Please design the post that holds up the guard plate at each stern corner of our underwater vehicle. It stands on a 20 mm plastic bottom plate and is free at the top. Take the middle of its foot as datum. Two M8 screws come up from below, 15 mm either side of the datum, and reach 23 mm into the post; a 6 mm dowel stands up 16 mm between them. The guard plate lies on the post's outer face and takes two M6 screws, both 15 mm to the same side of the middle, 60 and 140 mm up.

The post should fend off ropes and hulls to at least 250 mm; the float is 330 mm above the foot. Allow for a 300 N knock square to the guard plate at the upper screw. It lives in sea water. One pattern should serve port and starboard. We need 24 a year.

A free-standing post in sea water that gets knocked wants a tough material that can't corrode and holds a thread. I saw it from acetal bar, 60 × 25 mm, and drill it; nothing needs milling.

The 300 N knock at 140 mm gives 42,000 N·mm. Across the 25 mm thickness that is 42,000 / 6,250 = 7 MPa at the foot. The two M8 screws share the pull over a 12.5 mm lever, about 1,700 N each. That is why their threads run 26 mm deep: over the 23 mm engaged, the acetal sees about 4 MPa in shear.

The dowel hole is 6.1 mm and 17 mm deep, so the dowel locates the post without bottoming. The guard plate's two holes go right through the post. The port and starboard plates lie on opposite faces, so one pattern serves both. At 285 mm the post passes the 250 mm asked and stays 45 mm short of the float.

CAD program (build123d, mm):

```python
"""Guard post."""

from build123d import *

UNF_3_4, UNF_7_16, UNF_5_16 = 19.05, 11.11, 7.94  # UNF threads of other parts; the post has none
PITCH = {3: 0.5, 4: 0.7, 5: 0.8, 6: 1, 8: 1.25, 10: 1.5, 12: 1.75, UNF_3_4: 1.588, UNF_7_16: 1.27, UNF_5_16: 1.058}
DOWEL_D = 6
DOWEL_L = 28
DOWEL_SEAT = 12
DOWEL_HOLE = DOWEL_D + 0.1
KEEL = 250
PLATE_T = 20
FLOOR = KEEL + PLATE_T
CORNER_SCREWS = ((45, 330), (45, 410), (100, 260), (195, 260))
POST_W, POST_T, POST_PITCH = 60, 25, 30
GUARD_H = 285
DOWN = (Align.CENTER, Align.CENTER, Align.MAX)
UP = (Align.CENTER, Align.CENTER, Align.MIN)


def drill(d, depth):
    Cylinder(d / 2, depth, align=DOWN, mode=Mode.SUBTRACT)


def tap(d, depth):
    """A blind thread, with its pilot hole three pitches deeper."""
    drill(d, depth)
    drill(round(d - PITCH[d], 1), depth + 3 * PITCH[d])


def facing(point, way, across=None):
    """The place at point whose z is way."""
    return Plane(point, x_dir=across, z_dir=way).location


FLIP = Rot(180, 0, 0)
height = GUARD_H
tapped_ends = [FLIP]

with BuildPart() as part:
    Box(POST_W, POST_T, height, align=UP)
    with Locations(*(end * Pos(x, 0, 0) for end in tapped_ends for x in (-POST_PITCH / 2, POST_PITCH / 2))):
        tap(8, 26)
    with Locations(FLIP):
        drill(DOWEL_HOLE, DOWEL_L - DOWEL_SEAT + 1)
    with Locations(*(facing((s - POST_W / 2, -POST_T / 2, z - FLOOR), (0, -1, 0)) for s, z in CORNER_SCREWS if z > FLOOR)):
        drill(6, POST_T)

result = part.part
```
